- Holds the front lens of an oil immersion objective. Datum: the tip plane, which may touch the slide; distances run rearward.
- Lens: front face at 0.05 mm; 3.56 mm diameter to 0.3 mm, then 4 mm to 0.64 mm, then a dome to 2.64 mm. Cemented in from the rear.
- Nose cap: 5.6 mm bore to 0.7 mm; flat seat there, 5.9 to 6.8 mm diameter; cone to 10 mm diameter at 1.7 mm; straight to 4.2 mm. This joint is sealed with cement.
- Spacer: 7.8 mm outside, 6.6 mm bore, front face at 2.0 mm.
- Next lens cell: 7.98 mm outside, from 2.3 mm; needs centring.
- Clamp force about 40 N; a crash may put 100 N on the front.
- Immersion oil, ethanol; stray light matters.
- Quantity: 20,000 a year.

The front edge is thin, bare and wetted with oil, so I choose 303 stainless steel, turned, which needs no plating near the lens.

A 3.6 mm window, 0.3 mm deep, ends in a ledge that the lens's step rests on. That holds the glass 0.05 mm behind the metal. The rim round it is 0.5 mm wide: 100 N gives 100 / 6.4 = 16 MPa. The lens bore is 4.04 mm and the boss 5.56 mm, each leaving 0.02 mm all round for cement.

The cell locates on a flat shoulder at 0.7 mm and on a 9.98 mm land. The cone between them stays clear of the nose cap.

Round the lens's dome the bore opens from 4.04 to 6.6 mm to let the light spread, and is painted matt black. An 8 mm nest then takes the spacer and centres the next cell with 0.02 mm of play.

The model, in build123d:

```python
"""Front cell."""

import math
from build123d import *

FIT = 0.02
CEMENT = 0.04
EDGE = 0.15
BOSS_D = 5.6
CAP_FLOOR = 4.2
BOSS_L, CAP_SEAT_D, CAP_BORE, CAP_CONE_END = 0.7, 6.8, 10, 1.7
FACES = [(None, 0.3), (-1.62, 2.29), (-2, 0.1),  # 0-2 front lens, glass 517642 set in 883408
         (-11, 1.4), (-5.44, 0.8),  # 3-4 meniscus, 497816
         (29.3, 0.8), (6.82, 3.7), (-8.66, 0.2),  # 5-7 front doublet, 847238 and 593673
         (30.2, 0.8), (7.21, 2.5), (None, 0.2),  # 8-10 middle doublet, 847238 and 755523
         (5.68, 2), (11.6, 1.1), (17.8, 4), (1.91, 3.25),  # 11-14 triplet, 883408, 805254 and 847238
         (-2.35, 1), (-7.8, 2.2), (-4.27, 0)]  # 15-17 rear doublet, 603654 and 883408
RADIUS = [radius for radius, _ in FACES]
WINDOW_D = 3.6
WINDOW_L, BALL_D = 0.3, -2 * RADIUS[2]
LENS_RIM_D, LENS_RIM_H = 4.6, 0.2
SPACER_AT = 2
SPACER_BORE = 6.6
NEST_D = 8


def rod(d, z0, z1, mode=Mode.ADD):
    with Locations((0, 0, (z0 + z1) / 2)):
        Cylinder(d / 2, z1 - z0, mode=mode)


def bore(d, z0, z1):
    rod(d, z0, z1, Mode.SUBTRACT)


def section(*corners):
    """A half section to revolve, from (diameter, z) corners."""
    with BuildSketch(Plane.XZ) as sketch:
        with BuildLine():
            Polyline(*[(d / 2, z) for d, z in corners], close=True)
        make_face()
    return sketch.sketch


def rims(piece, *places):
    """The round edges at these (diameter, z) places."""
    return [e for e in piece.edges().filter_by(GeomType.CIRCLE)
            if any(math.dist((2 * e.radius, e.arc_center.Z), place) < 0.001 for place in places)]


boss, land = BOSS_D - CEMENT, CAP_BORE - FIT
with BuildPart() as p:
    revolve(section((0, 0), (LENS_RIM_D, 0), (boss, LENS_RIM_H), (boss, BOSS_L), (CAP_SEAT_D - 2 * EDGE, BOSS_L),
                    (land, CAP_CONE_END + EDGE), (land, CAP_FLOOR), (0, CAP_FLOOR)), Axis.Z)
    bore(WINDOW_D, 0, WINDOW_L)
    revolve(section((0, WINDOW_L), (BALL_D + CEMENT, WINDOW_L), (BALL_D + CEMENT, BOSS_L + EDGE), (SPACER_BORE, SPACER_AT), (0, SPACER_AT)), Axis.Z, mode=Mode.SUBTRACT)
    bore(NEST_D, SPACER_AT, CAP_FLOOR)
    chamfer(rims(p, (NEST_D, CAP_FLOOR)), EDGE)

result = p.part
```
